A rotary isolator's handle must snap to OFF or, 90 degrees clockwise from above, to ON, and never rest between. This wheel does that, and also stops the handle at ON and 25 degrees back from OFF. We make 50,000 a year.

Origin: shaft axis, housing floor. Two 6 mm rollers, opposite each other and centred 5 mm up, press inward. At OFF and ON their centres are 9.5 mm out, with 34 N each. They can move out 6.4 mm, at 5.7 N/mm. Contacts part 43 degrees from OFF, and by then the springs should be driving toward OFF. The hand's limit is 2.5 N m.

The shaft is 6 mm square with one corner cut 2.6 mm from the axis. At OFF that corner is 5 degrees clockwise of the rollers' line. The wheel also centres the shaft in an 11.7 mm hole through the 2.5 mm floor.

The well is 25.8 mm across. From 10 mm up, a fixed plate covers the well beyond 11.6 mm from the axis. Two fixed posts start 10 mm up and 9.1 mm out. Between them a stop can sweep from 58 degrees clockwise to 93 degrees anticlockwise of the rollers' line. The coupling begins 13 mm up.

Four pointed teeth give a notch every 90 degrees, and two rollers in opposite notches load the shaft evenly. Acetal suits a part that rollers press on and that turns in a plastic bearing.

The crests lie 50 degrees from OFF, not midway. When contacts part at 43 degrees on the way back, the rollers are already past the crest and driving. The tips are rounded to just 1.2 mm, to leave little to rest on; sticking there is to be tested.

The teeth lift the rollers 5.7 mm, to 66.5 N each. Climbing takes 2 x 50.25 x 5.7 = 573 N mm. That averages 0.66 N m over 50 degrees and 0.82 N m over 40, before friction; the peak is to be tested.

A bar on top, 36 degrees wide at each end, meets both posts at once. At 2.5 N m each takes about 125 N on some 1.9 x 2.5 mm, or 26 MPa.

Below, an 11.4 mm hub turns in the floor. The bore copies the cut corner, so the wheel fits one way. Four 3 mm holes from below thin the teeth's roots for moulding.

CAD program (OpenSCAD, mm):

```openscad
// Detent wheel.

$fn = 96;

DRAFT = 0.5;
PLAY = 0.2;
DETENT_FLOOR = 2.5;
DETENT_H = 12.5;
SHAFT = 6;
KEY_FLAT = 2.6;
THROW = 90;
LUG_R = 11;
CAM_LEAD = 5;
CREST = 50;  // from OFF; the contacts part at 43, once the springs have taken over from the hand
// the path of the rollers' centres, and the teeth's tips
NOTCH_R = 9.5;
PEAK_R = 16;
OFF_FLANK_R = 14;
ON_FLANK_R = 10;
TOOTH_R = 1.2;
// the stop bar lies over two of the teeth
BAR_AT = 90 + CREST;
BAR_T = 2.7;
STOP_ANGLE = 36;
WHEEL_H = DETENT_H - DETENT_FLOOR - PLAY;
WHEEL_HUB = 11.4;
ROLLER_D = 6;
EPS = 0.01;

function polar(radius, angle) = radius * [cos(angle), sin(angle)];

// Centre of an arc that runs clockwise from a to b.
function arc_centre(a, b, r) =
    let (chord = b - a, l = norm(chord))
    (a + b) / 2 + [chord[1], -chord[0]] / l * sqrt(r * r - l * l / 4);

// Extrudes a convex outline from z0 to z1, narrowing on its way.
module drafted(z0, z1) {
    up = z1 > z0;
    hull() {
        translate([0, 0, z0])
            mirror([0, 0, up ? 0 : 1])
                linear_extrude(EPS) children();
        translate([0, 0, z1])
            mirror([0, 0, up ? 1 : 0])
                linear_extrude(EPS)
                    offset(delta = -abs(z1 - z0) * tan(DRAFT)) children();
    }
}

// A square less one corner: the wheel goes on one way only.
module shaft_section(play = 0) {
    difference() {
        rotate(45) square(SHAFT + play, center = true);
        translate([-SHAFT / 2, -KEY_FLAT - play / 2 - SHAFT]) square(SHAFT);
    }
}

// A hub with two opposed sectors between two angles from the stop bar at OFF.
module wings(z0, z1, hub, radius, start, end) {
    drafted(z0, z1) circle(d = hub);
    for (turn = [BAR_AT, BAR_AT + 180])
        drafted(z0, z1)
            intersection() {
                polygon(concat([[0, 0]],
                    [for (a = [start, (start + end) / 2, end]) polar(2 * radius, turn + a)]));
                circle(radius);
            }
}

// Four pointed teeth: the rollers' path, less their radius.
module star() {
    seat = polar(NOTCH_R, 0);
    peak = polar(PEAK_R, CREST);
    off_centre = arc_centre(peak, seat, OFF_FLANK_R);
    on_centre = arc_centre(polar(NOTCH_R, THROW), peak, ON_FLANK_R);
    last_on_centre = [on_centre[1], -on_centre[0]];  // flank on the other side of the notch
    inset = ROLLER_D / 2 + TOOTH_R;

    difference() {
        for (notch = [0 : THROW : 359])
            rotate(notch) {
                // tooth, rounded at its tip
                drafted(WHEEL_H, 0)
                    offset(r = TOOTH_R)
                        intersection() {
                            translate(off_centre) circle(OFF_FLANK_R - inset);
                            translate(on_centre) circle(ON_FLANK_R - inset);
                        }
                // web below the notch, between the radii to the ends of the roller's seat
                linear_extrude(WHEEL_H)
                    polygon([seat, off_centre, last_on_centre]);
            }
        // seats of the rollers
        for (notch = [0 : THROW : 359])
            rotate(notch)
                translate([NOTCH_R, 0, -EPS])
                    cylinder(h = WHEEL_H + 2 * EPS,
                             r1 = ROLLER_D / 2 + WHEEL_H * tan(DRAFT),
                             r2 = ROLLER_D / 2);
    }
}

difference() {
    union() {
        star();
        drafted(0, PLAY - DETENT_FLOOR) circle(d = WHEEL_HUB);  // upper bearing of the shaft
        wings(WHEEL_H, WHEEL_H + BAR_T, WHEEL_HUB + 1, LUG_R, -STOP_ANGLE / 2, STOP_ANGLE / 2);  // stop bar
    }
    for (turn = [0 : 90 : 359])
        rotate(CREST - 2 + turn)
            translate([7.6, 0, 0])
                drafted(-EPS, WHEEL_H - 2) circle(d = 3);
    rotate(-CAM_LEAD)
        drafted(-DETENT_FLOOR, WHEEL_H + BAR_T + EPS) shaft_section(0.35);
}
```
